- Closes the gear room in the hand of a robot and holds the outer ends of what turns in it.
- Datum: the upper shaft's axis, on the housing's flat face. The face is 116 mm wide, from 56 above to 172 below, with corners of 54 mm radius; the gear room opens in it 72 mm wide.
- Shafts at 0 and 120 below, each in a 17 × 35 × 10 ball bearing just outside the face, and ending flush with the bearing's outer side.
- Idler pin at 60 below: 16.98 mm across, standing 8 mm out.
- M5 threads at ±30, 42 above; ±49, 30 below; ±48, 90 below; ±30, 158 below. 6 mm locating pins, standing 6 mm out: a round one at −48, 60 below, and a diamond one, which gives way along the line between the two, at 48, 120 below.
- Peak loads across: 1.0 kN a shaft, 1.9 kN on the idler, partly borne by the housing.
- Grease inside, put in from this side. 400 a year.

This cover is also a bearing bracket, so sheet won't do. Its rim is 7 mm thick and follows the housing's face. The middle rises to 20 mm, which gives each bearing its full 10 mm seat and a 2 mm relief that keeps the turning ring off the floor, with 8 mm of metal behind.

The rise begins 16 mm in from the edge, so that the M5 heads lie flat on the rim. Between the bearings a reamed 17 mm hole, 9 mm deep, steadies the idler pin. Without it the pin would carry the idler's 1.9 kN as a cantilever.

Two reamed 6 mm holes fit the locating pins. They are cut together with the bearing seats in one set-up, so the shafts line up with their inner bearings. An M8 thread, 30 mm below the upper shaft, takes a grease nipple.

A flat-backed shape that draws straight from the sand is an easy A356 casting, milled on its joint side only.

The model, in CadQuery:

```python
"""Side cover.

The origin is on the upper shaft's axis, 97 mm inside the housing's flat face, which lies at y = -97. The cover's outside faces -y, and z is up.
"""

import math
import cadquery as cq

STOCK = 3
LEAD_IN = 0.5
CLEAR = {5: 5.5}
BEARINGS = {"6003": (17, 35, 10)}  # bore, outside, width (ISO 15)


def snug(d):
    """The bore of a gear on its journal, or of a housing round an outer ring that stands still (ISO 286 M6)."""
    return d - 0.015


FORK_HALF = 58
FORK_FACE = -97
HAND_MODULE = 2
HAND_TEETH = 30
HAND_STEP = HAND_MODULE * HAND_TEETH
HAND_SEAT = -172
FORK_TOP, FORK_RADIUS = 56, 54
FORK_SCREWS = [(s * x, z) for x, z in ((30, 42), (49, -30), (48, -90), (30, -158)) for s in (1, -1)]
FORK_DOWELS = [(-48, -60), (48, -120)]
SIDE_COVER_RIM, SIDE_COVER_CROWN = 7, 20


def outline(y, inset):
    """The cover's rounded outline at a height y, drawn in by an inset."""
    x, top, bottom = FORK_HALF - inset, FORK_TOP - inset, HAND_SEAT + inset
    r = FORK_RADIUS - inset
    m = r * (1 - math.sqrt(0.5))
    return (
        cq.Workplane("XZ", origin=(0, y, 0))
        .moveTo(r - x, top)
        .threePointArc((m - x, top - m), (-x, top - r))
        .lineTo(-x, bottom + r)
        .threePointArc((m - x, bottom + m), (r - x, bottom))
        .lineTo(x - r, bottom)
        .threePointArc((x - m, bottom + m), (x, bottom + r))
        .lineTo(x, top - r)
        .threePointArc((x - m, top - m), (x - r, top))
        .close()
        .val()
    )


rim, crown = FORK_FACE - SIDE_COVER_RIM, FORK_FACE - SIDE_COVER_CROWN
face_inset = 0.5 * STOCK / (STOCK + SIDE_COVER_RIM)
flange = cq.Solid.makeLoft([outline(FORK_FACE, face_inset), outline(rim, 0.5)], True)
dome = cq.Solid.makeLoft([outline(rim + 1, 16), outline(crown + 4, 21), outline(crown, 31)], False)
cover = cq.Workplane(obj=flange).union(cq.Workplane(obj=dome))

# bearing seats, each with a relief behind it
seat_r = snug(BEARINGS["6003"][1]) / 2
bearing_seat = (
    cq.Workplane("XY", origin=(0, FORK_FACE, 0))
    .polyline([(0, 0), (seat_r + LEAD_IN, 0), (seat_r, -LEAD_IN), (seat_r, -10), (14, -10), (14, -12), (0, -12)])
    .close()
    .revolve(360, (0, 0, 0), (0, 1, 0))
)
cover = cover.cut(bearing_seat).cut(bearing_seat.translate((0, 0, -2 * HAND_STEP)))

# idler pin seat
pin_r = BEARINGS["6003"][0] / 2
pin_seat = (
    cq.Workplane("XY", origin=(0, FORK_FACE, -HAND_STEP))
    .polyline([(0, 0), (pin_r, 0), (pin_r, -9), (0, -9 - pin_r / math.tan(math.radians(59)))])
    .close()
    .revolve(360, (0, 0, 0), (0, 1, 0))
)
cover = cover.cut(pin_seat)

# screw holes, dowel holes and grease port
joint_face = cq.Workplane("XZ", origin=(0, FORK_FACE, 0))
through = SIDE_COVER_CROWN + 1
cover = (
    cover
    .cut(joint_face.pushPoints(FORK_SCREWS).circle(CLEAR[5] / 2).extrude(through))
    .cut(joint_face.pushPoints(FORK_DOWELS).circle(6 / 2).extrude(through))
    .cut(joint_face.pushPoints([(0, -30)]).circle(8 / 2).extrude(through))
)

result = cover
```
